At the head of a driverless truck, one piece shows the maker's name and holds two sensors ahead of a crossbeam. Datum: the beam's front face on the centreline, 1,740 mm above the floor; y ahead, z up.

1. Fix to four M5 nuts in the beam at x = ±55, z = 55 and 95.
2. Clear a cable grommet at z = 75, 37 mm across and 2.2 proud.
3. Hang a lidar (0.30 kg) with its foot at z = 0, centred on y = 75: four M4 threads on a 44 mm square.
4. Hang a camera (0.16 kg) with its foot at z = 0, centred on y = 135: M5 screws at x = ±58.
5. Pass each sensor's 12 mm plug, which points up from its middle, with room for the coupling.
6. Show the name above the beam's cap, whose top is at z = 140.
7. Survive shocks of 5 g. 300 a year.

Both jobs fit one strip with one bend: an upright face for the name and a shelf for the sensors. I use 3 mm aluminium 5052-H32, which bends without cracking and stays light at the top of the truck.

The strip is 150 mm wide, which leaves 14 mm of metal outside the holes for the camera's nuts. The shelf is 160 long. At 5 g the two sensors put 2.2 N m on the bend, about 9 MPa, so stiffness and not strength sets the sheet. The face rises to 170, 30 mm above the cap.

The shelf's two front corners and the face's two top corners are rounded to a radius of 15 mm, which stays clear of every hole. Left square, the front two would jut out 160 mm ahead of the beam at head height, where they could cut someone who leans in: tumbling dulls an edge but leaves the point.

A 40 mm hole lets the face lie flat on the beam round the grommet. The plugs come up through 20 mm holes, wide enough for their couplings. The camera's screws go into clinch nuts, because nobody can hold a loose nut up there; their holes are drilled after tumbling and not deburred, because the nuts grip only in a sharp rim. Tumbling takes off the other sharp edges before painting.

The part in OpenSCAD (millimetres):

```openscad
// Name plate. Stands up ahead of the cap as the name plate. Camera and lidar hang under its shelf, and the lidar looks back under the beam; their plugs stand free on top.

$fn = 96;

T3 = 3.04;
CLEAR_M4 = 4.5;
CLEAR_M5 = 5.5;
CLINCH_HOLE = 6.4;  // self-clinching nut M5
GROMMET_HOLE = 30;
GROMMET_RIM = 7;
SIDES = [-1, 1];
BEAM_FRONT = 210;
SIGN_HALF = 75;
SIGN_TOP = 1910;
SHELF_Z = 1740;
SHELF_END = 370;
SIGN_HOLES = [for (s = SIDES, z = [1795, 1835]) [s * 55, z]];
LIDAR_Y = 285;
CAMERA_Y = 345;
CAMERA_EARS = 58;
HEAD_INLET_Z = 1815;
PLUG_HOLE = 20;
LIDAR_HOLES = [for (s = SIDES, k = SIDES) [s * 22, k * 22]];

BEND = 4;  // inside radius
CORNER = 15;
eps = 0.01;

lidar = LIDAR_Y - BEAM_FRONT;
camera = CAMERA_Y - BEAM_FRONT;
shelf = SHELF_END - BEAM_FRONT;
height = SIGN_TOP - SHELF_Z;

// A rectangle up to [w, h], its low corner rounded about the centre of the bend.
module bend_side(r, w, h) {
    centre = BEND + T3;
    low = centre - r;
    hull() {
        translate([centre, centre]) circle(r);
        translate([low, h - 1]) square([w - low, 1]);
        translate([w - 1, low]) square([1, h - low]);
    }
}

// The section of the bent sheet.
module strip() {
    difference() {
        bend_side(BEND + T3, shelf, height);
        bend_side(BEND, shelf + 1, height + 1);
    }
}

// Cuts a flat outline through the sheet.
module through() {
    translate([0, 0, -eps]) linear_extrude(T3 + 2 * eps) children();
}

// Stands the shelf's frame up into the sign: y becomes z.
module on_sign() {
    translate([0, T3, 0]) rotate([90, 0, 0]) children();
}

module holes(d, places) {
    for (p = places) translate(p) circle(d = d);
}

// What the rounding takes off the two corners at the end of a leg.
module free_corners(length) {
    for (side = [0, 1])
        mirror([side, 0])
            translate([SIGN_HALF - CORNER, length - CORNER])
                difference() {
                    square(CORNER + eps);
                    circle(CORNER);
                }
}

difference() {
    rotate([90, 0, 90]) linear_extrude(2 * SIGN_HALF, center = true) strip();

    on_sign() through() {
        free_corners(height);  // the free corners stand out at head height
        holes(CLEAR_M5, [for (p = SIGN_HOLES) [p[0], p[1] - SHELF_Z]]);
        holes(GROMMET_HOLE + GROMMET_RIM + 3, [[0, HEAD_INLET_Z - SHELF_Z]]);
    }

    through() {
        free_corners(shelf);
        holes(PLUG_HOLE, [[0, lidar], [0, camera]]);
        holes(CLEAR_M4, [for (p = LIDAR_HOLES) [p[0], lidar + p[1]]]);
        holes(CLINCH_HOLE, [for (s = SIDES) [s * CAMERA_EARS, camera]]);
    }
}
```
